On a worktop knife sharpener, this part closes the front tower, keeps two blades in place and shields the lever behind from a stray knife. In mm, z from the worktop and x rearward from the base's axis, the tower's roof is at z 34.3 with a ledge at z 39.3 from x -11.4 to -9.5, two 2.9 countersunk screws enter bosses at x -16.5, y ±13.4, z 40.3, and a post at x 17.7 ends at z 31.8 with a hexagonal socket, 2.53 across flats, 4.9 deep. The blades, 9 x 1.5 and meeting at x -14.2, y ±2.3, stand in a pocket 1.7 larger all round to z 40.6 and rise to z 51.1, with a 10.8 wide pair of horns behind; the rear must pass a lever ring 41 wide inside and bear a 50 N upward tug at its edge; we need 300,000 a year.

The rear is held by the peg alone. A 50 N tug at the rear edge, 37.5 mm from the screws, puts 50 x 37.5 / 34.2 = 55 N on it. Its round 2.6 mm tip is 0.07 mm tight in the hexagon; I estimate 150 N of grip new and half that later.

The piece is moulded in ABS, with a lower edge that steps from the deep front skirt over the ledge to a shallow rear rim. All openings and countersinks lie in the line of draw. It stands 0.2 mm clear of roof and ledge, so it bears on the screw pads and the peg alone.

The rear plate clears the ring by more than 2.5 mm a side. Two fins, 7 mm high, stand beside the horns to catch a stray knife, cored from below against sink marks. The blade openings clear the slopes, so the screws can't load the carbide.

The part in FreeCAD (millimetres):

```python
"""Cover."""

import FreeCAD as App
import Part
from FreeCAD import Vector
from math import radians, sqrt, tan

wall, play, edge_break = 2, 0.1, 0.4
core_draft, rib_draft, shell_draft = 0.7, 1, 2
disc_d = 60
tower_x = -9.1
roof_z = 34.3
ledge_x, ledge_z = -11.4, 39.3  # the tower's rear wall, over which the cover steps without touching it
post_x = 17.7
post_z = 31.8
horn_base = 5.4
pocket_wall, pocket_gap = 1.5, 0.2  # round the blades
screw_x = -16.5
screw_y = 13.4
boss_d = 6.2
boss_z = 40.3
cover_z, cover_d, rim_z, peg_l = 42.8, 56, 38.8, 5
seam = 0.2  # over roof and ledge, so that the cover bears on its screw pads and its peg
plate_x, plate_d, waist_r, rim_t = 2.6, 36, 3, 1.7  # outline from above
peg_w = 3.8
tip_d = 2.6
tip_h = 4.5
fin_x, fin_t, fin_z, fin_draft = -10.5, 5.4, 49.8, 3
fin_y, fin_crest, fin_w = 6.7, 3, 8
core_d, fin_core_z = 2, 46  # the fins are cored against sink marks
rib_x, rib_pitch, rib_w, rib_h, ribs = 1.5, 3.6, 2.5, 0.3, 4
lip_x, lip_z = 21, 41.9
rib_l, lip_w = 10, 4
blade_x, blade_t, blade_h = -14.2, 1.5, 16.8
blade_w = 9
blade_tip = 1.2
blade_y = 2.3
vee = 40
lead_in = 0.3  # chamfer on the end of the peg's tip
screw_d = 2.9
screw_k = 1.7
screw_hole = 3.2
under_z = cover_z - wall
screw_spots = [(screw_x, side * screw_y) for side in (-1, 1)]
fin_spots = [(fin_x + fin_t / 2, side * (fin_y + core_d + play)) for side in (-1, 1)]
blade_spots = [(blade_x + side * blade_t / 2, side * blade_y) for side in (-1, 1)]
far = 2 * disc_d
down = Vector(0, 0, -1)


def lean(height, angle):
    return height * tan(radians(angle))


def both_sides(half):
    return half + [(-u, v) for u, v in reversed(half)]


def prism(points, direction):
    return Part.Face(Part.makePolygon(points + points[:1])).extrude(direction)


def drafted_block(x, y, z, length, width, height, draft):
    """A block centred on x, y that stands on z and narrows upward."""
    outlines = []
    for level, inset in ((z, 0), (z + height, lean(height, draft))):
        u, v = length / 2 - inset, width / 2 - inset
        corners = [Vector(x + a * u, y + b * v, level) for a, b in ((-1, -1), (1, -1), (1, 1), (-1, 1))]
        outlines.append(Part.makePolygon(corners + corners[:1]))
    return Part.makeLoft(outlines, True, True)


def edges_at(shape, z):
    return [e for e in shape.Edges if abs(e.CenterOfMass.z - z) < 1e-4]


def waist_outline(z):
    """The round plate, its waist and the front segment's rear wall at height z, open-ended toward the front."""
    inset = lean(z - roof_z, shell_draft)
    wall_x, plate_r = tower_x - inset, plate_d / 2 - inset
    reach = plate_d / 2 + waist_r
    waist_x = tower_x + waist_r
    waist_y = sqrt(reach**2 - (plate_x - waist_x) ** 2)
    touch_x = plate_x + (waist_x - plate_x) * plate_r / reach
    touch_y = waist_y * plate_r / reach
    toward_plate = Vector(plate_x - waist_x, -waist_y, 0).normalize()
    halfway = (toward_plate + Vector(-1, 0, 0)).normalize()
    mid = Vector(waist_x, waist_y, z) + halfway * (waist_r + inset)

    front_left, front_right = Vector(-cover_d, cover_d, z), Vector(-cover_d, -cover_d, z)
    wall_left, wall_right = Vector(wall_x, cover_d, z), Vector(wall_x, -cover_d, z)
    waist_left, waist_right = Vector(wall_x, waist_y, z), Vector(wall_x, -waist_y, z)
    touch_left, touch_right = Vector(touch_x, touch_y, z), Vector(touch_x, -touch_y, z)
    curves = [
        Part.LineSegment(front_left, wall_left),
        Part.LineSegment(wall_left, waist_left),
        Part.Arc(waist_left, mid, touch_left),
        Part.Arc(touch_left, Vector(plate_x + plate_r, 0, z), touch_right),
        Part.Arc(touch_right, Vector(mid.x, -mid.y, z), waist_right),
        Part.LineSegment(waist_right, wall_right),
        Part.LineSegment(wall_right, front_right),
        Part.LineSegment(front_right, front_left),
    ]
    return Part.Wire([c.toShape() for c in curves])


def cover_step():
    """All that lies under the cover's stepped lower edge: front skirt, ledge, rear rim."""
    profile = [(-far, 0), (far, 0), (far, rim_z), (tower_x, rim_z), (tower_x - play, ledge_z + seam), (ledge_x - play, ledge_z + seam),
               (ledge_x - 3 * play, roof_z + seam), (-far, roof_z + seam)]
    return prism([Vector(x, -far, z) for x, z in profile], Vector(0, 2 * far, 0))


def hollow(centre, d, edge, side):
    """The cover's underside before (side -1) or behind (side 1) the ledge."""
    r = d / 2 - rim_t
    height = under_z - roof_z
    inset = lean(height, shell_draft)
    cone = Part.makeCone(r, r - inset, height, Vector(centre, 0, roof_z))
    cone = cone.rotated(Vector(centre, 0, 0), Vector(0, 0, 1), 90 + 90 * side)  # seam toward the ledge
    profile = [(edge, roof_z), (edge + side * inset, under_z), (side * far, under_z), (side * far, roof_z)]
    return cone.common(prism([Vector(x, -far, z) for x, z in profile], Vector(0, 2 * far, 0)))


def cover_fins():
    """Two fins beside the horns, which fend off a knife that misses the V."""
    crest = [(fin_y + fin_crest, fin_z), (fin_y + lean(fin_z - cover_z, fin_draft), fin_z)]
    heel = (fin_y + fin_w - fin_crest, cover_z)
    profile = [(fin_y, under_z), (fin_y + fin_w, under_z), (fin_y + fin_w, cover_z), heel, *crest, (fin_y, cover_z)]
    fin = prism([Vector(0, y, z) for y, z in profile], Vector(-far, 0, 0))
    fin = fin.makeFillet(fin_crest / 3, [e for e in edges_at(fin, fin_z) if e.BoundBox.XLength > far / 2])
    heel_middle = Vector(-far / 2, *heel)
    heel_edge = min(fin.Edges, key=lambda e: (e.CenterOfMass - heel_middle).Length)
    fin = fin.makeFillet(fin_crest, [heel_edge])
    ends = drafted_block(fin_x + fin_t / 2, 0, cover_z, fin_t, far, fin_z - cover_z, fin_draft)
    fin = fin.common(ends)
    return [fin, fin.mirror(Vector(0, 0, 0), Vector(0, 1, 0))]


def peg_outline(z):
    r = peg_w / 2 - lean(under_z - z, core_draft)
    u = (peg_l - peg_w) / 2
    a, b = Vector(post_x - u, -r, z), Vector(post_x + u, -r, z)
    c, d = Vector(post_x + u, r, z), Vector(post_x - u, r, z)
    curves = [
        Part.LineSegment(a, b),
        Part.Arc(b, Vector(post_x + u + r, 0, z), c),
        Part.LineSegment(c, d),
        Part.Arc(d, Vector(post_x - u - r, 0, z), a),
    ]
    return Part.Wire([c.toShape() for c in curves])


def blade_outline(room=0):
    shoulder = blade_h - (blade_w / 2 - blade_tip / 2) / tan(radians(vee / 2))
    return both_sides([(blade_w / 2 + room, 0), (blade_w / 2 + room, shoulder), (blade_tip / 2 + room, blade_h)])


# Front segment over the tower, round plate behind it, lip at the rear
waist = Part.makeLoft([waist_outline(roof_z), waist_outline(cover_z)], True, True)
cover_h = cover_z - roof_z
cover = Part.makeCone(cover_d / 2, cover_d / 2 - lean(cover_h, shell_draft), cover_h, Vector(0, 0, roof_z)).common(waist)
cover = cover.makeFillet(edge_break, edges_at(cover, cover_z))
lip = drafted_block(lip_x - rim_t / 2, 0, rim_z, rim_t, lip_w, lip_z - rim_z, rib_draft)
cover = (
    cover.fuse(lip)
    .cut(cover_step())
    .cut(hollow(0, cover_d, ledge_x + 3 * play, -1))
    .cut(hollow(plate_x, plate_d, tower_x - 3 * play, 1))
)

# Peg
peg = Part.makeLoft([peg_outline(under_z), peg_outline(post_z)], True, True)
peg = peg.makeChamfer(edge_break, edges_at(peg, post_z))
tip = Part.makeCylinder(tip_d / 2, tip_h, Vector(post_x, 0, post_z - tip_h))
tip = tip.makeChamfer(lead_in, edges_at(tip, post_z - tip_h))
cover = cover.fuse(peg).fuse(tip)

# Fins and ribs on top
core_h = fin_core_z - under_z
fin_cores = [
    Part.makeCone(core_d / 2, core_d / 2 - lean(core_h, rib_draft), core_h, Vector(x, y, under_z))
    for x, y in fin_spots
]
top_ribs = []
for k in range(ribs):
    rib = Part.makeBox(rib_w, rib_l, rib_h, Vector(rib_x + k * rib_pitch - rib_w / 2, -rib_l / 2, cover_z))
    top_ribs.append(rib.makeFillet(edge_break, [e for e in rib.Edges if e.BoundBox.ZLength > rib_h / 2]))
cover = cover.multiFuse(cover_fins()).cut(fin_cores).multiFuse(top_ribs)

# Room for the pocket, and openings for horns, blades and screws; the cover clears the blades' slopes and only keeps them in
room = pocket_gap + pocket_wall + play
for x, y in blade_spots:
    pocket_l, pocket_w = blade_t + 2 * room, blade_w + 2 * room
    pocket = Part.makeBox(pocket_l, pocket_w, under_z - ledge_z, Vector(x - pocket_l / 2, y - pocket_w / 2, ledge_z))
    horn = drafted_block(
        (x + tower_x) / 2, y, ledge_z, tower_x - x, 2 * (horn_base - blade_y), cover_z - ledge_z, rib_draft
    )
    half_t = blade_t / 2 + play
    blade = prism([Vector(x - half_t, y + u, roof_z + v) for u, v in blade_outline(seam)], Vector(2 * half_t, 0, 0))
    cover = cover.cut(pocket).cut(horn).cut(blade)

boss_h = under_z - boss_z
sink_r = screw_d / 2 + screw_k
for x, y in screw_spots:
    boss = Part.makeCone(boss_d / 2, boss_d / 2 - lean(boss_h, rib_draft), boss_h, Vector(x, y, under_z), down)
    hole = Part.makeCylinder(screw_hole / 2, cover_z - roof_z, Vector(x, y, cover_z), down)
    sink = Part.makeCone(sink_r, 0, sink_r, Vector(x, y, cover_z), down)
    cover = cover.fuse(boss).cut(hole).cut(sink)

result = cover.removeSplitter()
Part.show(result)
```
